- Holds a drone's landing leg under its arm.
- Datum: where the arm tube's axis crosses the leg's; z up, x outward along the arm.
- Arm tube: 30 mm, level, thin-walled. A separate cap closes over it with two M3 screws at y = ±18.5 and ends at z = 0.5.
- Leg: 16 mm tube, upright, its top end at z = -20. An M3 bolt crosses it along y at z = -42.
- Landing pushes the leg up with 103 N and, through its splay, loads the joint with 109 N along the arm. In flight the leg carries tank and batteries and pulls down with about 40 N.
- A mast ring sits on some arms from x = 14.5.
- Stubble, mud and spray.
- Legs come off for repair.
- 2,000 a year.

The saddle is the lower half of a clamp with a socket for the leg. It is milled from 6061-T6, since loads come from three directions and casting tools for one small bracket aren't worth their price.

The half-round seat is 12 mm long. Its upper face ends 0.5 mm below the axis, so a 1 mm gap stays open to the cap and the screws really squeeze the tube. Each ear gives about 9 mm of M3 thread. The sides slope in below the ears to save weight.

The socket is 21 mm across and bored 16.1 mm over 30 mm of depth. That length holds the leg against the side load, with a wall of 2.45 mm. Landing force goes from the tube's end into the bore's floor, where 5 mm of metal remains under the arm. The cross bolt therefore carries only the 40 N of flight load. At 10.5 mm radius the socket clears the mast ring.

CAD program (FreeCAD, mm):

```python
"""Leg saddle."""

import FreeCAD as App
import Part
from FreeCAD import Vector

CLEAR = {2.5: 2.9, 3: 3.4, 4: 4.5}
LEAD_IN = 0.5
TUBE_D = 30
TUBE_R = TUBE_D / 2
BAND_W = 12
BAND_EAR = 22
BAND_SCREW_Y = 18.5
BAND_GAP = 0.5
SADDLE_D, SADDLE_Z, SADDLE_END, SADDLE_EAR_Z, SADDLE_SHOULDER = 21, -16, -50, -6, 12
LEG_D = 16
LEG_TOP = -20
LEG_BOLT_Z = -42

BAND_SCREWS = [(0, -BAND_SCREW_Y), (0, BAND_SCREW_Y)]


def leg_saddle_outline(x):
    side = [(SADDLE_SHOULDER, SADDLE_Z), (BAND_EAR, SADDLE_EAR_Z), (BAND_EAR, -BAND_GAP)]
    points = side + [(-y, z) for y, z in side[::-1]]
    return Part.Face(Part.makePolygon([Vector(x, y, z) for y, z in points + points[:1]]))


def half_section(points):
    """A face through (radius, height) points, to be revolved."""
    return Part.Face(Part.makePolygon([Vector(r, 0, z) for r, z in points + points[:1]]))


band = leg_saddle_outline(-BAND_W / 2).extrude(Vector(BAND_W, 0, 0))
band = band.cut(Part.makeCylinder(TUBE_R, BAND_W, Vector(-BAND_W / 2, 0, 0), Vector(1, 0, 0)))

bore = LEG_D / 2 + 0.05
socket = half_section([
    (0, SADDLE_Z),
    (SADDLE_D / 2, SADDLE_Z),
    (SADDLE_D / 2, SADDLE_END),
    (bore + LEAD_IN, SADDLE_END),
    (bore, SADDLE_END + LEAD_IN),
    (bore, LEG_TOP),
    (0, LEG_TOP),
]).revolve(Vector(0, 0, 0), Vector(0, 0, 1), 360)

saddle = band.fuse(socket).removeSplitter()
for x, y in BAND_SCREWS:
    saddle = saddle.cut(Part.makeCylinder(3 / 2, -SADDLE_Z, Vector(x, y, SADDLE_Z)))
saddle = saddle.cut(
    Part.makeCylinder(CLEAR[3] / 2, 2 * SADDLE_D, Vector(0, -SADDLE_D, LEG_BOLT_Z), Vector(0, 1, 0))
)

result = saddle
Part.show(result)
```
